Between the wheels on each flank, a robot carries a fuel tank that reaches below its floor, and this piece houses it; 80 a year. Measure from the ground under the robot's middle. The floor's underside is 293.5 mm high, with screws coming down at 64 and 100 to either side, 172 out. The shell above is flush at 189.4 out. A pod 99 wide, with the tank behind it, goes in from outside, its foot at 96 high, and is screwed from below at 12 and 31 to one side, 168 out. Tank, fuel and pod weigh about 1.7 kg, 50 N on a bump. Steered wheels with guards sweep 146 mm round axes at 218 to either side, 160 out; the front pair also carry fairings, which sweep up to 161.6 from 106 high upward. On one flank a 48 mm tool post swings in from the robot's middle and stops with its axis 26 to the other side, 139 out; the flail head at its foot passes under the bay and can rise to 88 high. Mud and stems.

Wheels, tank and tool post leave an awkward space, and the skirt takes its shape from all three. Sintered PA12 lets me make the outer panel, tank bay and screw bosses as one piece with no tool.

The outer panel is 3 mm thick and narrows from 254 mm at the top to 108 at the foot, in an arc on each side. At axle height that leaves about 18 mm to a wheel guard at full lock. A front fairing comes much closer: its tail passes the bay's wall, 53.5 from the middle, with 218 - 161.6 - 53.5 = 2.9 mm. It clears, but mud caked on that wall will rub.

The bay is 102 mm wide inside with 2.5 mm walls, so the pod has 1.5 mm of air on either side. Its floor is 3 mm thick and takes the pod's two screws. One inner corner is cut away with a 29 mm radius, so the post stops about 5 mm from the wall. Both flanks use the same part turned round, so the relief is there on the side that doesn't need it too.

Four 10 mm bosses reach up to the floor and share the 50 N, under 13 N each.

CAD program (build123d, mm):

```python
"""Skirt."""

import math
from build123d import *

HALF = 186
BELT_LOW = 293
SKIN = 2.5
SEAM = 0.4
SADDLE_T = 3
WHEEL_ARCH = [(127, BELT_LOW - 1), (72, 222), (54, 125)]
FLANK = HALF + SEAM + SADDLE_T
POD_LOW = 96
POD_CORNER = 14
BAY_HALF = 51
BAY_BACK = 122.5
BAY_RELIEF, RELIEF_R = [(-57, 110), (34, 110), (-9, 168), (-57, 168)], 29  # the flail's post swings into this corner of the bay
LUG_Y = 172
SADDLE_LUG_X = 64
BELT_LUG_X = 100
POD_SCREWS = [(12, 168), (31, 168)]
PILOT = 3.2
CLEAR4 = 4.5
FLOOR_TOP = 296
FLOOR_T = 2.5
FLOOR_LOW = FLOOR_TOP - FLOOR_T
LOW = (Align.CENTER, Align.CENTER, Align.MIN)
CUT = Mode.SUBTRACT


def block(x, y, z, mode=Mode.ADD):
    """A box between pairs of coordinates."""
    with Locations((sum(x) / 2, sum(y) / 2, sum(z) / 2)):
        Box(*(abs(b - a) for a, b in (x, y, z)), mode=mode)


def pins(d, spots, z0, z1, mode=Mode.ADD):
    """Upright cylinders, or holes, at the spots."""
    with Locations(*[(x, y, min(z0, z1)) for x, y in spots]):
        Cylinder(d / 2, abs(z1 - z0), align=LOW, mode=mode)


def outline(corners, plane=Plane.XY):
    """The face inside corners (u, v) or (u, v, radius)."""
    spots, bends = [Vector(c[0], c[1]) for c in corners], []
    for k, (corner, here) in enumerate(zip(corners, spots)):
        a, b = (spots[k - 1] - here).normalized(), (spots[(k + 1) % len(spots)] - here).normalized()
        r, half = corner[2] if len(corner) > 2 else 0, math.acos(max(-1, a.dot(b))) / 2
        run = r / math.tan(half)
        bends.append((here + a * run, here + (a + b).normalized() * (r / math.sin(half) - r), here + b * run) if r else (here,))
    edges = []
    for bend, after in zip(bends, bends[1:] + bends[:1]):
        edges += [Edge.make_three_point_arc(*bend)] if len(bend) > 1 else []
        edges += [Edge.make_line(bend[-1], after[0])] if (bend[-1] - after[0]).length > 1e-6 else []
    return plane * Face(Wire(edges))


def inset(corners, by):
    """The corners of an anticlockwise outline, moved inward."""
    spots, out = [Vector(c[0], c[1]) for c in corners], []
    for k, (corner, here) in enumerate(zip(corners, spots)):
        a, b = (here - spots[k - 1]).normalized(), (spots[(k + 1) % len(spots)] - here).normalized()
        spot = here + Vector(-a.Y - b.Y, a.X + b.X) * (by / (1 + a.dot(b)))
        out.append((spot.X, spot.Y, corner[2] - math.copysign(by, a.cross(b).Z) if len(corner) > 2 else 0))
    return out


def waisted(edge, y):
    """The face between an arc through three points (x, z) and its mirror image."""
    arcs = [[(side * x, y, z) for x, z in edge] for side in (-1, 1)]
    return Face(Wire([*(Edge.make_three_point_arc(*a) for a in arcs), *(Edge.make_line(arcs[0][k], arcs[1][k]) for k in (0, 2))]))


def bay_relief(by):
    """The room in which the flail's post ends its swing, grown by so much."""
    corners = inset(BAY_RELIEF, -by)
    corners[2] = (*corners[2][:2], RELIEF_R + by)
    return outline(corners)


wall, top = BAY_HALF + SKIN, WHEEL_ARCH[0][1]
bosses = [(way * x, LUG_Y) for way in (-1, 1) for x in (SADDLE_LUG_X, BELT_LUG_X)]
with BuildPart() as bay:
    block((-BAY_HALF, BAY_HALF), (BAY_BACK, FLANK + 1), (POD_LOW, BELT_LOW))
    extrude(bay_relief(SKIN), top, dir=(0, 0, 1), mode=CUT)
with BuildPart() as skirt:
    extrude(waisted(WHEEL_ARCH, FLANK), SADDLE_T, dir=(0, -1, 0))
    block((-wall, wall), (BAY_BACK - SKIN, FLANK - 1), (POD_LOW + POD_CORNER, top))  # the tank's bay
    block((-wall, wall), (BAY_BACK - SKIN, LUG_Y + 4), (POD_LOW - 3, top))
    block((-BELT_LUG_X - 6, BELT_LUG_X + 6), (LUG_Y - 6, FLANK - 1), (top - 3, top))
    pins(10, bosses, FLOOR_LOW - 14, FLOOR_LOW)
    add(bay.part, mode=CUT)
    extrude(bay_relief(0), top - 3, dir=(0, 0, 1), mode=CUT)
    pins(PILOT, bosses, FLOOR_LOW - 14, FLOOR_LOW, CUT)
    pins(CLEAR4, POD_SCREWS, POD_LOW - 3, POD_LOW, CUT)

result = skirt.part
```
